- Lifts one corner of a small ducted quadcopter, turning clockwise seen from above.
- Runs in a round duct, 80 mm at its throat.
- Sits on a motor's flat top, 19 mm across. Two vents for the motor's cooling air, 14.8 mm across together, leave a 5 mm bar between them, which holds the threads. Datum: that face, on the axis. A 2 mm shaft stands 2.6 mm above it. Two M2 threads lie 4 mm either side of the axis; the screws are M2 x 8 and the threads 2.6 mm deep.
- The duct's crown is 8.4 mm above the datum; nothing may stand higher.
- Thrust 1.45 N at 18,400 rpm for 0.015 N m; bursts to 27,000 rpm.
- May touch grass or twigs; the user replaces it.
- 600,000 a year.

Thin blades, knocks and this volume point to moulded nylon, PA6, which fills sections under 1 mm.

A diameter of 76 mm leaves 2 mm to the duct for flex and swelling. Three cambered blades have 81 mm of pitch over their outer part. They thin from 2.5 mm at the shank to 0.8 mm at the tip, with a 0.4 mm trailing edge. At 27,000 rpm a 0.38 g blade, centred 20 mm out, pulls about 61 N. Over roughly 13 mm² of root that is 5 MPa before bending. The blade's mass stands about 0.7 mm above the root's middle, so this pull also bends the root downward, by 61 × 0.7 = 43 N mm. Over a section modulus of about 3.5 mm³ that adds 12 MPa, which makes 17 MPa in all; moist PA6 yields at some 40 MPa. Thrust bends the root the other way and relieves it. A 1.2 mm fillet eases the pull into the hub.

The hub is 14.4 mm across and 7.2 mm high, below the duct's crown. Screw heads sink into it over a 5.6 mm grip, which leaves 2.4 mm of thread in the motor. Four cores from below thin the hub, so that it cools evenly.

A hub that was flat underneath would cover both of the motor's vents but for a 0.2 mm slit at their rim, some 7 mm², and choke the motor's cooling air. Its underside is therefore cut back by 1 mm on both sides of the 5 mm bar, out past the hub's edge. On each side the air leaves under 17.5 mm of rim, which makes 2 × 17.5 × 1 = 35 mm², about a third of the vents' own area. A much deeper cut would reach the blades, whose trailing edges meet the hub about 1.5 mm up. This one only trims the toe of the root fillet under two of them, on the side that the downward bending relieves. The hub still sits on the full width of the bar.

The model, in CadQuery:

```python
"""Propeller CW."""

import math
import cadquery as cq

WALL = 1.0
DRAFT = 0.6
FRONT = "YZ"
BOTH = (1, -1)
CORNERS = [(1, 1), (1, -1), (-1, -1), (-1, 1)]
M2_CLEAR, M2_HEAD = 2.2, 4.4  # for ISO 7045 M2
SHAFT_D = 2
PROP_D, PROP_PITCH, HUB_D, HUB_H, HUB_GRIP, PROP_SCREW_R = 76, 81, 14.4, 7.2, 5.6, 4
ROOT_FILLET, TRAILING_EDGE, CAMBER, HUB_CORES, HUB_CORE_D = 1.2, 0.4, 0.05, (1.8, 3), 2.4
CAP_BAR, HUB_RELIEF = 5, 1  # the bar between the motor's vents, and the air's way out beside it
BLADE = [(5, 6.2, 0.1, 2.5, 0, 3.2), (9.5, 7.5, 0.33, 2.0, 0, 3.3), (14.5, 9.5, 0.72, 1.5, 0, 3.6), (20, 11, 0.96, 1.2, -0.2, 3.8),
         (26, 11.5, 1, 1.05, -0.9, 3.7), (32, 10, 1, 0.95, -1.8, 3.8), (38.5, 5.5, 1, 0.8, -3.6, 4)]


def boss(places, d, z0, z1, draft=DRAFT):
    """Round bosses, d across at z0, that narrow toward z1."""
    high = abs(z1 - z0)
    cone = cq.Solid.makeCone(d / 2, d / 2 - high * math.tan(math.radians(draft)), high, dir=cq.Vector(0, 0, math.copysign(1, z1 - z0)))
    return cq.Workplane("XY", origin=(0, 0, z0)).pushPoints(places).eachpoint(lambda loc: cone.moved(loc), True)


def bore(places, d, z0, z1, draft):
    """Holes, d across at z0, that widen toward z1."""
    return boss(places, d, z0, z1, -draft)


PROP_HOLES = [(s * PROP_SCREW_R, 0) for s in BOTH]


def blade_point(row, u, face=0):
    """On a blade's cambered NACA section: u runs from -1 at the trailing edge to 1 at the leading edge, face from -1 below to 1 above."""
    r, chord, share, thick, sweep, z = row
    slope, aft = share * PROP_PITCH / (2 * math.pi * r), min(max((1 - u) / 2, 0), 1)
    half = 5 * thick * (0.2969 * aft ** 0.5 - 0.126 * aft - 0.3516 * aft ** 2 + 0.2843 * aft ** 3 - 0.1036 * aft ** 4) + TRAILING_EDGE / 2 * aft ** 2
    half += max(thick - 1.5, 0) / 2 * aft ** 2  # the shank is blunt
    return cq.Vector(r, sweep + u * chord / 2, z + slope * u * chord / 2 + CAMBER * chord * (1 - u * u) + face * half * math.hypot(1, slope))


def blade_section(row):
    turns = [math.radians(a) for a in (-180, -135, -105, -80, -55, -35, -17, 0, 17, 35, 55, 80, 105, 135, 180)]
    points = [blade_point(row, math.cos(t), math.copysign(1, t)) for t in turns]
    return cq.Wire.assembleEdges([
        cq.Edge.makeSpline(points, parameters=[math.sin(t / 2) for t in turns]),
        cq.Edge.makeLine(points[-1], points[0]),
    ])


def make_propeller_ccw():
    disc = cq.Workplane("XY").circle(PROP_D / 2).extrude(15, both=True).rotate((0, 0, 0), (0, 0, 1), 60)
    blade = cq.Workplane(obj=cq.Solid.makeLoft([blade_section(row) for row in BLADE])).intersect(disc)

    propeller = boss([(0, 0)], HUB_D, 0, HUB_H, 1).rotate((0, 0, 0), (0, 0, 1), 30)
    for angle in (90, 210, 330):
        propeller = propeller.union(blade.rotate((0, 0, 0), (0, 0, 1), angle))

    hub = propeller.faces("%CONE").val()
    propeller = propeller.newObject([edge for root in hub.innerWires() for edge in root.Edges()]).fillet(ROOT_FILLET)

    # over the vents, and past the hub's edge as far as the root fillets reach
    relief = cq.Sketch().circle(HUB_D / 2 + ROOT_FILLET).rect(PROP_D, CAP_BAR, mode="s")
    return (
        propeller
        .cut(cq.Workplane("XY").placeSketch(relief).extrude(HUB_RELIEF, taper=DRAFT))
        .cut(bore([(0, 0)], SHAFT_D + 0.05, 0, HUB_H, DRAFT))
        .cut(bore(PROP_HOLES, M2_CLEAR, 0, HUB_H, DRAFT))
        .cut(bore([(x * HUB_CORES[0], y * HUB_CORES[1]) for x, y in CORNERS], HUB_CORE_D, HUB_GRIP - WALL, 0, 1))
        .cut(bore(PROP_HOLES, M2_HEAD, HUB_GRIP, HUB_H + 1, 1))
    )


result = make_propeller_ccw().mirror(FRONT)
```
